This part closes either end of an extruded carrier and holds the last few millimetres of the board and of a rail foot. Datum: x = 0 at the module's end plane, positive inward; y from the middle; z from the feet's underside.

The carrier ends at x = 8.8. Its section has mostly 1.6 mm walls, sides at y = ±52.5, a floor at z = 17.8 to 19.4, ribs at y = ±8.6 and lips from y = ±48.7 up to z = 29. Its board grooves reach y = ±50.3 at z = 25.9 to 27.8. Its foot track reaches ±40.5 at z = 15.8 to 17.8, with a mouth of ±38.

The board ends at x = 1.5. The foot starts at x = 3.8; its pip, 5.7 mm in diameter, is centred at x = 8.8. Two 2.9 x 16 screws at y = ±48.8, z = 17.2 have heads of 5.5 x 2.4 mm, which must not stand out.

Keep inside x = −1. Leave a place for a label. Expect 60 N on the board and 0 to 50 °C. We need 10,000 a year.

Board and foot both cross the joint, so the cap continues the carrier's own section for 7.5 mm behind a 1.3 mm end plate. The plate leaves 0.2 mm to the board's end. The cap is symmetrical about the middle, so one mould serves both ends. I mould it in PA6 V0 with 0.5° draft on the inward walls.

Groove and track open by 0.3 mm a side at the inner face, so that board and foot find their way in. A half-hole of 6 mm diameter shuts in the foot's pip.

The corners are thickened around the screws. Counterbores 6 mm wide and 2.6 mm deep sink the heads 0.2 mm below the face and leave 9.8 mm of each screw in the carrier. The plate is 105.4 mm wide, with ears rising to z = 31.2, above the board's lips. A raised field of 12 x 6 mm takes the label and stands out 0.2 mm.

The part in FreeCAD (millimetres):

```python
"""End cap. The outer face lies at x = 0; grooves and track run on from the profile."""

import math

import FreeCAD as App
import Part
from FreeCAD import Vector

DRAFT = 0.5
PLAY = 0.3
LEAD_IN = 0.3
WIDTH = 105.4
CAP_L, CAP_PLATE, CAP_LOW, CAP_EAR = 8.8, 1.3, 11.4, 31.2
CORNER_LOW, CORNER_TOP, LABEL_Z = 12.7, 30.2, 19.7
PROFILE_LOW = 14.2
PROFILE_TOP = 29
WALL = 1.6
SIDE_Y, STEP, LIP_Y = 52.5, 0.9, 48.7
TRACK_Y, TRACK_DEEP, TRACK_LOW, TRACK_TOP = 38, 2.5, 15.8, 17.8  # T-slot for the feet
RIB_Y = 8.6  # two ribs carry the board between its rows of pins
PORT_Y = 48.8
PORT_Z = 17.2
SCREW_SUNK = 2.6
BOARD_W = 100
BOARD_T = 1.6
BOARD_TOP = 27.5
BOARD_LOW = BOARD_TOP - BOARD_T
GROOVE_Y, GROOVE_TOP = BOARD_W / 2 + PLAY, BOARD_TOP + PLAY
PIP_HOLE = 6

X_DIR = Vector(1, 0, 0)


def symmetric(half):
    """A closed outline from its right half."""
    return half + [(-u, *rest) for u, *rest in reversed(half) if u]


def outline(corners, x=0, inset=0):
    """A wire at x from its counterclockwise corners (y, z) or (y, z, radius), moved inwards by inset."""
    points = [Vector(x, corner[0], corner[1]) for corner in corners]
    joints = []
    for i, (u, v, *radius) in enumerate(corners):
        before = (points[i] - points[i - 1]).normalize()
        after = (points[(i + 1) % len(points)] - points[i]).normalize()
        point = points[i] + X_DIR.cross(before + after) * (inset / (1 + before.dot(after)))
        if not any(radius):
            joints.append([point])
            continue
        # arcs keep their centres: outer corners get tighter, inner ones wider
        r = radius[0] - inset if before.cross(after).x > 0 else radius[0] + inset
        half_turn = before.getAngle(after) / 2
        length = r * math.tan(half_turn)
        middle = point + (after - before).normalize() * (r / math.cos(half_turn) - r)
        joints.append([point - before * length, middle, point + after * length])

    edges = []
    for i, joint in enumerate(joints):
        edges.append(Part.LineSegment(joints[i - 1][-1], joint[0]).toShape())
        if len(joint) == 3:
            edges.append(Part.Arc(*joint).toShape())
    return Part.Wire(edges)


def drafted(corners, x, depth, angle=DRAFT):
    """Extrudes a section by the depth, narrowing by the draft angle."""
    inset = abs(depth) * math.tan(math.radians(angle))
    return Part.makeLoft([outline(corners, x), outline(corners, x + depth, inset)], True, True)


def carrier_section():
    """Side walls with board grooves and screw bosses, floor with the track, two ribs."""
    track, floor, upper = TRACK_Y + TRACK_DEEP, TRACK_TOP + WALL, SIDE_Y - STEP
    return symmetric([
        (track, TRACK_TOP), (track, TRACK_LOW), (TRACK_Y, TRACK_LOW), (TRACK_Y, PROFILE_LOW), (PORT_Y - 4, PROFILE_LOW),
        (PORT_Y - 4, CORNER_LOW), (edge, CORNER_LOW, 0.6), (edge, CORNER_TOP, 1), (LIP_Y, CORNER_TOP), (LIP_Y, GROOVE_TOP),
        (GROOVE_Y, GROOVE_TOP), (GROOVE_Y, BOARD_LOW), (LIP_Y - 1, BOARD_LOW), (LIP_Y - 1, BOARD_LOW - WALL), (upper - WALL, BOARD_LOW - WALL, 0.8),
        (upper - WALL, PORT_Z + 4), (PORT_Y - 4, PORT_Z + 4, 2), (PORT_Y - 4, TRACK_LOW), (track + WALL, TRACK_LOW, 0.8),
        (track + WALL, floor, 1.5), (RIB_Y + WALL / 2, floor, 0.8), (RIB_Y + WALL / 2, BOARD_LOW), (RIB_Y - WALL / 2, BOARD_LOW), (RIB_Y - WALL / 2, floor, 0.8)])


edge = WIDTH / 2
plate = outline(symmetric([(edge, CAP_LOW, 1.5), (edge, CAP_EAR, 1.5), (LIP_Y, CAP_EAR, 2), (LIP_Y - 2, PROFILE_TOP)]))
cap = Part.Face(plate).extrude(Vector(CAP_PLATE, 0, 0))
cap = cap.fuse(drafted(carrier_section(), CAP_PLATE, CAP_L - CAP_PLATE)).removeSplitter()

for y, low, top in ((GROOVE_Y, BOARD_LOW, GROOVE_TOP), (TRACK_Y + TRACK_DEEP, TRACK_LOW, TRACK_TOP)):  # lead-ins for board and foot
    cap = cap.cut(drafted(symmetric([(y + LEAD_IN, low - LEAD_IN), (y + LEAD_IN, top + LEAD_IN)]), CAP_L, -1.5, angle=15))

for y in (-PORT_Y, PORT_Y):
    cap = cap.cut(Part.makeCylinder(3, SCREW_SUNK, Vector(0, y, PORT_Z), X_DIR))
    cap = cap.cut(Part.makeCylinder(1.65, 2 * CAP_L, Vector(0, y, PORT_Z), X_DIR))

cap = cap.cut(Part.makeCylinder(PIP_HOLE / 2, CAP_EAR, Vector(CAP_L, 0, 0)))

# raised label field
cap = cap.fuse(Part.makeBox(0.4, 12, 6, Vector(-0.2, -6, LABEL_Z - 3)))

result = cap.removeSplitter()
Part.show(result)
```
